Design the plate that holds the turning servo of a desktop robot arm. The servo hangs from it, shaft up, and the whole arm sits on that shaft.

Datum: the shaft's axis, and the plate's underside, against which the servo's ears bear.

- Servo: body 22.3 × 11.8 mm, its middle 5.25 mm from the shaft along x; ears 32 mm long, two M2 screws 27.8 mm apart. It goes in from below.
- Four M3 posts, 5.5 mm across flats, under the plate at x ±22, y ±22; screw heads 1 mm high on top.
- The arm's walls sweep over those heads, 5.5 mm above the datum face. The arm may nod 1.5°.
- Loads: 0.2 N m of tipping and 0.215 N m of stall torque.
- 2,000 a year, assembled by the buyer, at the lowest cost.

Height settles the thickness. With 3 mm of plate and 1 mm heads, 1.5 mm is left under the sweeping walls. A nod of 1.5° takes about 0.9 mm of that at the heads' outer rim, 34 mm from the axis. A 4 mm plate would leave 0.5 mm, and the walls would strike.

Laser-cut acrylic gives this flat part at low cost without tooling. The body is a 46 mm square. Round ears of 11 mm diameter at the corners surround the post holes, and 1.5 mm radii ease the ears into the sides, since acrylic cracks from sharp inner corners. The servo window's four corners lie beside the loaded webs, where sharp ones could start a crack; they have 0.5 mm radii, which still clear the servo's body.

The servo's window is 22.8 × 12.4 mm, 0.5 to 0.6 mm over the body, with 2.2 mm holes at 27.8 mm centres. Tipping along the servo puts 0.2 / 0.0278 = 7 N on an ear screw. The arm turns, so it also tips across the servo, which is worse: the ears are 11.8 mm wide and bear at their edge, 5.9 mm from the screws' line, so each of the two screws takes 0.2 / 0.0059 / 2 = 17 N. M2 steel screws carry that easily. The thinnest web, between window and screw hole, is 1.4 mm; the ears lie against it, so the screws clamp it flat.

The model, in FreeCAD:

```python
"""Deck."""

import math

import FreeCAD as App
import Part
from FreeCAD import Vector

SHEET = 3
M3_HOLE, M2_HOLE = 3.2, 2.2
SERVO_MID = 5.25
EAR_PITCH = 27.8
SERVO_WINDOW = (22.8, 12.4)
EAR_HOLES = [(SERVO_MID + side * EAR_PITCH / 2, 0) for side in (-1, 1)]
DECK_W = 46
DECK_PITCH = 44
DECK_EAR_D = 11
DECK_POSTS = [(sx * DECK_PITCH / 2, sy * DECK_PITCH / 2) for sx in (-1, 1) for sy in (-1, 1)]


def servo_seat():
    """Window and two M2 holes of the 9 g micro servo standard."""
    length, width = SERVO_WINDOW
    window = Part.makeBox(length, width, SHEET, Vector(SERVO_MID - length / 2, -width / 2, 0))
    upright = [e for e in window.Edges if e.BoundBox.ZLength > SHEET / 2]
    window = window.makeFillet(0.5, upright)  # acrylic would crack from sharp corners
    holes = [Part.makeCylinder(M2_HOLE / 2, SHEET, Vector(x, y, 0)) for x, y in EAR_HOLES]
    return Part.makeCompound([window] + holes)


def deck_plan():
    """Square with a round ear at each corner, filleted where the ears meet the sides."""
    fillet_r = 1.5
    ear_r = DECK_EAR_D / 2
    ear = Vector(DECK_PITCH / 2, DECK_PITCH / 2, 0)

    # Fillet centre beside the right-hand side, below the ear
    dx = DECK_W / 2 + fillet_r - ear.x
    dy = math.sqrt((ear_r + fillet_r) ** 2 - dx ** 2)
    centre = ear + Vector(dx, -dy, 0)
    to_side = Vector(-1, 0, 0)
    to_ear = (ear - centre).normalize()

    start = centre + to_side * fillet_r
    middle = centre + (to_side + to_ear).normalize() * fillet_r
    end = centre + to_ear * fillet_r
    tip = ear + Vector(1, 1, 0).normalize() * ear_r

    # The corner is symmetric about its diagonal
    corner = [start, middle, end, tip]
    corner += [Vector(p.y, p.x, 0) for p in (end, middle, start)]

    corners = []
    for i in range(4):
        turn = App.Rotation(Vector(0, 0, 1), 90 * i)
        corners.append([turn.multVec(p) for p in corner])

    edges = []
    for i, p in enumerate(corners):
        edges.append(Part.Arc(p[0], p[1], p[2]).toShape())
        edges.append(Part.Arc(p[2], p[3], p[4]).toShape())
        edges.append(Part.Arc(p[4], p[5], p[6]).toShape())
        edges.append(Part.LineSegment(p[6], corners[(i + 1) % 4][0]).toShape())
    return Part.Face(Part.Wire(edges))


seat = servo_seat()
part = deck_plan().extrude(Vector(0, 0, SHEET))
for x, y in DECK_POSTS:
    part = part.cut(Part.makeCylinder(M3_HOLE / 2, SHEET, Vector(x, y, 0)))
part = part.cut(seat)

result = part
Part.show(result)
```
